Job: the back wall of a field rover's box, which also takes the pull when a stuck rover is dragged out. Box end: 220 wide, 44 high, outer corners of 4 mm radius. Datum: its centre, x across, y up.

What mounts on it:
- corner rails behind, taking M5 screws at x = ±73 and ±100, y = ±10;
- a handle on two M4 screws at (±48, 12), pulled straight back with 135 N;
- an M4 tether eye at (0, -13), pulled straight back with 150 N;
- a 19 mm push button at (0, 7);
- an M12 charge socket at (30, -9), with flats 11 mm apart, which must not turn;
- a flat seal frame on the inner face, clamped by the nuts of button and socket.

It meets mud, splashes and knocks. Thirty a year.

The tether eye sets the thickness. Between the inner screw columns the panel is a beam 146 mm long, held at both ends, so 150 N gives 150 x 146/8 = 2740 N mm. At mid-span the button's and eye's holes leave 20 mm of the 44 mm height. In 3 mm sheet that is 90 MPa; in 2 mm it would be about 200, past the yield of 5052-H32. So it is 3 mm.

Everything else is a flat outline with holes, which laser cutting makes in one pass. Powder coat protects it.

The M5 holes are 5.5 mm and the M4 holes 4.5 mm. The button gets 19.3 mm. The socket's hole is 12.4 mm round with flats 11.4 mm apart, so the socket cannot turn when its nut is tightened. The outline is 220 x 44 mm with 4 mm corners, to follow the box.

The model, in OpenSCAD:

```openscad
// Rear panel. Its x is the rover's, its y is up, and its z points into the box.

$fn = 96;

SIDES = [-1, 1];  // along x, the rover's right and left
CLEAR_4 = 4.5;
CLEAR_5 = 5.5;
PROFILE_H = 40;
CORE_AT = 10;
SHEET = 2;
BEND_R = 2;
BOX_W = 220;
BOX_H = PROFILE_H + 2 * SHEET;
BELLY_Z = 54;
DECK_Z = BELLY_Z + BOX_H;
MID_Z = BELLY_Z + BOX_H / 2;
PANEL_SCREW_X = [73, 100];
PANEL_T = 3;
HANDLE_SPAN = 96;
HANDLE_Z = DECK_Z - 10;
BUTTON_Z = DECK_Z - 15;
EYE_Z = DECK_Z - 35;
BUTTON_D = 19;
JACK_X = 30;
JACK_Z = DECK_Z - 31;  // charge socket for a 5.5 x 2.5 barrel plug
JACK_NECK = 12;
JACK_FLATS = 11;

PANEL_HOLES = [for (x = PANEL_SCREW_X, sx = SIDES, sy = SIDES) [sx * x, sy * CORE_AT]];

module rounded_rectangle(width, height, r) {
    offset(r = r)
        square([width - 2 * r, height - 2 * r], center = true);
}

module jack_hole() {
    intersection() {
        circle(r = JACK_NECK / 2 + 0.2);
        square([2 * JACK_NECK, JACK_FLATS + 0.4], center = true);
    }
}

linear_extrude(height = PANEL_T)
    difference() {
        rounded_rectangle(BOX_W, BOX_H, BEND_R + SHEET);
        for (p = PANEL_HOLES)
            translate(p)
                circle(d = CLEAR_5);
        for (s = SIDES)
            translate([s * HANDLE_SPAN / 2, HANDLE_Z - MID_Z])
                circle(d = CLEAR_4);
        translate([0, EYE_Z - MID_Z])
            circle(d = CLEAR_4);
        translate([0, BUTTON_Z - MID_Z])
            circle(r = BUTTON_D / 2 + 0.15);  // 19 mm panel button
        translate([JACK_X, JACK_Z - MID_Z])
            jack_hole();  // M12 barrel socket, whose flats keep it from turning
    }
```
